- Carries the gear reducer of a pipe rotator on two upright screw jacks.
- Datum: centre of the reducer's feet; x across, y to the rear.
- Reducer: four M8 threads, 80 apart in x and 70 in y. Its underside is 40 mm above the deck.
- Jacks: M12 studs at (±80, 0), with 36 mm seats and nuts above and below. Seat and nut take 19 mm of height underneath.
- The drive must be able to sink 12 mm on the jacks.
- Reducer and motor come in as one unit, sliding forward from behind onto the standing studs. They need a little sideways freedom for alignment.
- Load per jack: 0.63 kN down, plus or minus 1.0 kN from torque and side force.
- A frame plate stands 80 mm in front of the datum.
- 300 a year.

Height settles the thickness. Of the 40 mm under the reducer, seat and nut take 19 and the lowering 12, so about 9 mm is left. I use 8 mm S235, laser cut.

It is strong enough. The worst jack carries 0.63 + 1.0 = 1.63 kN, 40 mm from the reducer's screws. That makes 65 N m over 875 mm³ of plate between the holes, or 75 MPa.

Because the unit slides forward onto studs that already stand there, the jack holes are slots open to the front. They are 14.5 mm wide, for sideways play on M12, and their round ends are centred 5 mm behind the studs, so the plate can also shift lengthways. Rounded mouths guide the studs in.

At 210 mm wide the plate reaches 25 mm past each jack and carries the outer side of the 36 mm seats. At 100 mm deep it stays 30 mm behind the frame plate. Four 9 mm holes take the reducer's screws.

The model, in build123d:

```python
"""Pedestal. Its slots open to the front, so that the drive slides in onto the jacks.

The origin is on the underside, below the centre of the reducer's feet, which stand on z = 8.
"""

from build123d import *

CLEARANCE = {4: 4.5, 5: 5.5, 6: 6.6, 8: 9}  # ISO 273 medium
FLOAT_HOLE = {6: 7, 12: 14.5}  # ISO 273 coarse: lets the pedestal move sideways on the jacks for alignment
CASE_FEET = (80, 70)
PEDESTAL_W, PEDESTAL_D, PEDESTAL_T, PEDESTAL_R, REDUCER_SCREW = 210, 100, 8, 4, (8, 25)
JACK_X, JACK_BOLT, JACK_SLIDE = 80, (12, 90), 5

with BuildPart() as pedestal:
    with BuildSketch() as outline:
        RectangleRounded(PEDESTAL_W, PEDESTAL_D, PEDESTAL_R)
        with Locations(*((side * JACK_X, JACK_SLIDE - PEDESTAL_D / 2) for side in (-1, 1))):
            SlotCenterToCenter(PEDESTAL_D, FLOAT_HOLE[JACK_BOLT[0]], rotation=90, mode=Mode.SUBTRACT)
        mouths = outline.vertices().group_by(Axis.Y)[0].filter_by(lambda corner: abs(abs(corner.X) - JACK_X) < JACK_BOLT[0])
        fillet(mouths, PEDESTAL_R)
    extrude(amount=PEDESTAL_T)
    with GridLocations(*CASE_FEET, 2, 2):
        Hole(CLEARANCE[REDUCER_SCREW[0]] / 2)

result = pedestal.part
```
